This part joins a toothed belt to the table it pulls, in a bench dispenser.

Datum: the middle of the clamped length, on the belt's flat back. x runs along the belt, y across it away from the table, z out from the back.

1. Belt: 15 mm wide, both cut ends meeting at x = 0. It must be pressed flat against a toothed plate, 40 x 26 mm, with M3 threads at x ±15, y ±10.
2. Table: a flat face at y -17.15, with two 4.5 mm holes at x ±6, z 3.5, screwed from the table's side.
3. Pull: up to 125 N along x, either way, when the motor is at its limit.
4. Room: channel floor at y 14.85, channel wall at z 16.6, tensioner and pulley beyond x ±33.
5. The belt is clamped on the bench, before the table goes on.
6. Dry, indoors; 600 a year.

One flat block does both jobs, so it is milled from 7 mm 6061-T6 and tumbled, with no coating.

It is 40 mm long, to cover the whole toothed plate. Four counterbored M3 holes at the plate's positions squeeze the belt from its back. The heads sink 3.2 mm, so they stay below the surface.

The block runs from the table's face at y -17.15 to y 14, which leaves 0.85 mm over the channel floor. Two M4 threads, 10 mm deep, enter the edge that meets the table. They set the thickness: in 7 mm, an M4 thread keeps 1.5 mm of metal on each side.

Strength does not decide it. The 125 N pull acts 17.15 mm from the table, so the bending moment is 2.1 N m. On a section of 7 x 40 mm that is about 1 MPa.

The part in CadQuery (millimetres):

```python
"""Y belt hanger."""

import cadquery as cq

PITCH = {3: 0.5, 4: 0.7, 5: 0.8, 6: 1.0}
CLEAR = {3: 3.4, 4: 4.5, 5: 5.5, 6: 6.6}
CAP_BORE = {3: 6.0, 4: 7.5, 5: 9.5, 6: 11.0}
RAIL_20 = dict(w=20, h=17.5, waist=14.6, pitch=60, screw=5, hole=6, bore=9.5, sink=8.5, top=30, gap=4.6, block_w=44, block_l=77.5, steel_l=50.5, along=36, across=32, deep=6)
WIDE = 15
PULLEY_GAP = 4
HUB_L = 7.5
RIM_T = 1.2
BELT_PLAY = 1.3
RIM_Z = PULLEY_GAP + HUB_L
CLAMP_L = 40
CLAMP_SCREW_X = (-15, 15)
HANGER_T = 7
HANGER_EDGE = 6.5
HANGER_SCREWS = (-6, 6)
BED_SEAT = 8
SADDLE_Z = BED_SEAT + RAIL_20["top"]


def tapped(plane, spots, size, depth):
    """A thread at its major diameter; it is drilled three pitches deeper."""
    thread = plane.pushPoints(spots).circle(size / 2).extrude(-depth)
    drill = plane.pushPoints(spots).circle((size - PITCH[size]) / 2).extrude(-(depth + 3 * PITCH[size]))
    return thread.union(drill)


def sunk(size):
    """Depth of a counterbore that hides a socket head."""
    return size + 0.2


def belt_middle(width):
    return RIM_Z + RIM_T + (width + BELT_PLAY) / 2


def clamp_screws(width):
    return [(x, side * (width / 2 + 2.5)) for x in CLAMP_SCREW_X for side in (-1, 1)]


Y_HANGER_REACH = SADDLE_Z - belt_middle(WIDE)
width = WIDE
reach = Y_HANGER_REACH

front = cq.Workplane("XZ", origin=(0, -reach, HANGER_T / 2))

hanger = (
    cq.Workplane("XY", origin=(0, -reach, 0))
    .box(CLAMP_L, reach + width / 2 + HANGER_EDGE, HANGER_T, centered=(True, False, False))
    .copyWorkplane(cq.Workplane("XY", origin=(0, 0, HANGER_T)))
    .pushPoints(clamp_screws(width))
    .cboreHole(CLEAR[3], CAP_BORE[3], sunk(3))
    .cut(tapped(front, [(x, 0) for x in HANGER_SCREWS], 4, 10))
)

result = hanger
```
